Rain and mud must stay out where this lid closes the underside of a small servo; the lid meets the case above at z 5.2, measured from the centre of its own underside, inside a panel opening of 41 × 20.5 mm, where the case has a rebate of 39.08 × 18.88 mm up to z 6.45 for an O-ring of 0.9 mm cord, and the case's bay above that is 37.88 × 17.68 mm. Four 30 mm screws of 1.8 mm on 35 × 14.8 mm clamp it from below, their 4 mm washer heads bearing at z 2.6 over 0.6 mm sealing cord. Above it are a motor on x −9.75 (end at z 6.6, a 6 mm tail to z 5.2, solder tags at y ±5.6 down to z 4) and a 17 mm wide circuit board that must rest at z 12 between x 0 and 15.7, while a flat lead of three 1.3 mm cores leaves the +x end at z 3.2 in a rubber grommet; yearly need 50,000.

The lid carries clamp load, seals and supports but no gear, so a moulding in PA6-GF30 with a 1.5 mm floor is enough. Only the lead's port lies across the mould's pull, and it costs one slide.

A spigot 37.8 × 17.6 mm and 1.1 mm high carries the seam's O-ring. Lugs above it locate the lid in the bay.

Each screw head sits in a 4.2 mm counterbore. The recess under the head is 3.2 mm across and 0.46 mm deep, which squeezes the cord by 23% while the washer bears on the plastic round it. The screw hole is only 1.9 mm, so it backs the cord.

Two arcs stop 0.3 mm short of the motor and catch it if it works loose. They are cut to 6 mm width, clear of the solder tags. Four posts rise to z 12 under the board's edges. The port widens from 5.4 to 6.2 mm at its mouth, for the grommet's barb.

The part in CadQuery (millimetres):

```python
"""Bottom cover."""

import cadquery as cq

CASE_L, CASE_W, CASE_R = 40.6, 20.4, 1.5
INSIDE_R = 0.4
DRAFT = 0.5
Z_LOW_SEAM = 5.2
SEAM_CHAMFER = 0.2
FOOT_CHAMFER = 0.3
SPIGOT_L = 37.8
SPIGOT_W = 17.6
SPIGOT_R = 1.0
SPIGOT_H = 1.1
LIP_T, LUG_H = 0.85, 1.0
LIP_LUGS = (2.0, LIP_T, (-3.0, 8.0), 5.2)  # length, thickness, along, across
LEAD_IN = 0.3
Z_LIP = Z_LOW_SEAM + SPIGOT_H
# Gears as (module, teeth)
MOTOR_PINION, WHEEL_1 = (0.3, 9), (0.3, 51)
PINION_1, WHEEL_2 = (0.3, 11), (0.3, 49)
PINION_2, WHEEL_3 = (0.4, 10), (0.4, 35)
PINION_3, OUTPUT_WHEEL = (0.5, 10), (0.5, 33)
STAGES = [(MOTOR_PINION, WHEEL_1), (PINION_1, WHEEL_2), (PINION_2, WHEEL_3), (PINION_3, OUTPUT_WHEEL)]
CENTRES = [module * (pinion_teeth + wheel_teeth) / 2 for (module, pinion_teeth), (_, wheel_teeth) in STAGES]
X_OUT = 10.0
X_MID = X_OUT - CENTRES[3]
X_MOTOR = X_MID - CENTRES[0]
EDGE = 0.1
RIB_T = 1.1
MOTOR_D = 17.0
SCREW_PITCH_X, SCREW_PITCH_Y = 35.0, 14.8
SCREW_BORE_D = 4.2
Z_SCREW = 2.6
SCREW_SEAL_D = 3.2
SCREW_SEAL_H = 0.46
SCREW_PLACES = [(i * SCREW_PITCH_X / 2, j * SCREW_PITCH_Y / 2) for i in (-1, 1) for j in (-1, 1)]
FLOOR_T, FOOT_BOSS_D, FOOT_HOLE_D = 1.5, 6.2, 1.9  # a close hole backs the screw's O-ring, and leaves wall at the lip
BACKING_R, BACKING_W = 5.2, 6.0
Z_BOARD = 12.0
BOARD_GRIP_X = (2.5, 12.2)
BOARD_GRIP_Y = 7.6
BOARD_POST_L = 2.0
Z_LEAD = 3.2
PORT_W, PORT_H, MOUTH_W, MOUTH_L = 5.4, 2.4, 6.2, 0.7
PORT_L = (CASE_L - SPIGOT_L) / 2 + LIP_T


def level(z):
    return cq.Workplane("XY", origin=(0, 0, z))


def lugs(z, length, thickness, along, across):
    """Two lugs on each side of a spigot's top, with a lead-in."""
    x_end, y_side = (SPIGOT_L - thickness) / 2, (SPIGOT_W - thickness) / 2
    return (
        level(z - EDGE)
        .pushPoints([(x, side * y_side) for x in along for side in (-1, 1)])
        .rect(length, thickness)
        .pushPoints([(i * x_end, j * across) for i in (-1, 1) for j in (-1, 1)])
        .rect(thickness, length)
        .extrude(EDGE + LUG_H)
        .faces(">Z")
        .edges()
        .chamfer(LEAD_IN)
    )


cover = (
    level(Z_LOW_SEAM)
    .placeSketch(cq.Sketch().rect(CASE_L, CASE_W).vertices().fillet(CASE_R))
    .extrude(-Z_LOW_SEAM, taper=DRAFT)
)
cover = cover.faces("<Z").edges().chamfer(FOOT_CHAMFER)
cover = cover.faces(">Z").edges().chamfer(SEAM_CHAMFER)

# Spigot lip and tray
spigot = level(Z_LOW_SEAM).rect(SPIGOT_L, SPIGOT_W).extrude(SPIGOT_H).edges("|Z").fillet(SPIGOT_R)
cover = cover.union(spigot).faces(">Z").edges().chamfer(EDGE)

# The tray is a cross, which leaves a screw boss in each corner
boss_gap_x, boss_gap_y = SCREW_PITCH_X - FOOT_BOSS_D, SCREW_PITCH_Y - FOOT_BOSS_D
inner_corners = cq.selectors.BoxSelector(
    (-boss_gap_x / 2 - EDGE, -boss_gap_y / 2 - EDGE, -1),
    (boss_gap_x / 2 + EDGE, boss_gap_y / 2 + EDGE, 1),
)
tray = (
    cq.Sketch()
    .rect(SPIGOT_L - 2 * LIP_T, boss_gap_y)
    .rect(boss_gap_x, SPIGOT_W - 2 * LIP_T)
    .clean()
    .vertices(inner_corners)
    .fillet(FOOT_BOSS_D / 2)
)
cover = cover.cut(level(Z_LIP).placeSketch(tray).extrude(FLOOR_T - Z_LIP, taper=DRAFT))
floor_edges = cq.selectors.BoxSelector((-CASE_L, -CASE_W, FLOOR_T - 0.01), (CASE_L, CASE_W, FLOOR_T + 0.01))
cover = cover.edges(floor_edges).fillet(INSIDE_R)
cover = cover.union(lugs(Z_LIP, *LIP_LUGS))

# Two arcs back the motor, and four posts hold the board up
backing = (
    cq.Sketch()
    .circle(BACKING_R + RIB_T)
    .circle(BACKING_R, mode="s")
    .rect(MOTOR_D, BACKING_W, mode="i")
    .clean()
)
cover = cover.union(
    cq.Workplane("XY", origin=(X_MOTOR, 0, FLOOR_T)).placeSketch(backing).extrude(Z_LIP - FLOOR_T, taper=DRAFT)
)
cover = cover.union(
    level(FLOOR_T)
    .pushPoints([(x, side * (BOARD_GRIP_Y + RIB_T / 2 - EDGE)) for x in BOARD_GRIP_X for side in (1, -1)])
    .rect(BOARD_POST_L, RIB_T + 2 * EDGE)
    .extrude(Z_BOARD - FLOOR_T, taper=DRAFT)
)

# The lead's port, wider at its mouth for the grommet's barb
for width, depth in ((PORT_W, PORT_L + EDGE), (MOUTH_W, MOUTH_L)):
    cover = cover.cut(cq.Workplane("YZ", origin=(CASE_L / 2, 0, Z_LEAD)).slot2D(width, PORT_H).extrude(-depth))

# Counterbores, each with a recess for its O-ring
z_recess = Z_SCREW + SCREW_SEAL_H
for d, z in ((SCREW_BORE_D, Z_SCREW), (SCREW_SEAL_D, z_recess), (FOOT_HOLE_D, Z_LIP)):
    cover = cover.cut(cq.Workplane("XY").pushPoints(SCREW_PLACES).circle(d / 2).extrude(z))

result = cover
```
